A mock-up rover needs a head with two camera "eyes" on its front, to look right to a vision system above; one a year. It sits on a 3 mm aluminium plate and is held from behind by two 2.9 x 9.5 mm tapping screws, 50 mm apart. Midway between them a radio aerial, 4 mm thick, pokes 11 mm out of the metal box and must be covered without being screened. A switch slot begins 44.5 mm to one side of the middle, and the rover's top edge lies 23 mm above it. It bears no load but knocks, outdoors.

The aerial rules out metal, so the head is white PA12, printed because only one is made. A block of 76 x 30 x 13 mm covers it. The aerial's hole is 5 mm wide and 11.5 mm deep, which leaves a closed skin of 1.5 mm in front. The block ends 38 mm from the middle, clear of the switch.

The eyes are two plain cylinders, 21 mm across, that stand 20 mm proud of the block. I put them 50 mm apart, on the screws' axes. The screws reach 6.5 mm into the nylon; their 2.3 mm pilot holes are 10 mm deep, so they never bottom.

The block's corners are rounded at 10 mm, its front edge at 2 mm and the eyes' ends at 4 mm, so that a knock finds no sharp edge.

The model, in CadQuery:

```python
"""Dummy head."""

import cadquery as cq

THICK = 3
HEAD = (76, 30, 13)
HEAD_EYES = 50
ROVER_AERIAL = (4, 14)

eyes = cq.Workplane("XY").rarray(HEAD_EYES, 1, 2, 1).circle(10.5).extrude(HEAD[2] + 20)
screw_holes = cq.Workplane("XY").rarray(HEAD_EYES, 1, 2, 1).circle(1.15).extrude(10)
aerial_hole = cq.Workplane("XY").circle(ROVER_AERIAL[0] / 2 + 0.5).extrude(ROVER_AERIAL[1] - THICK + 0.5)

head = (
    cq.Workplane("XY")
    .box(*HEAD, centered=(True, True, False))
    .edges("|Z")
    .fillet(10)
    .faces(">Z")
    .edges()
    .fillet(2)
    .union(eyes)
    .faces(">Z")
    .edges()
    .fillet(4)
    .cut(screw_holes)
    .cut(aerial_hole)  # the receiver's aerial looks out of the metal box here
)

result = head
```
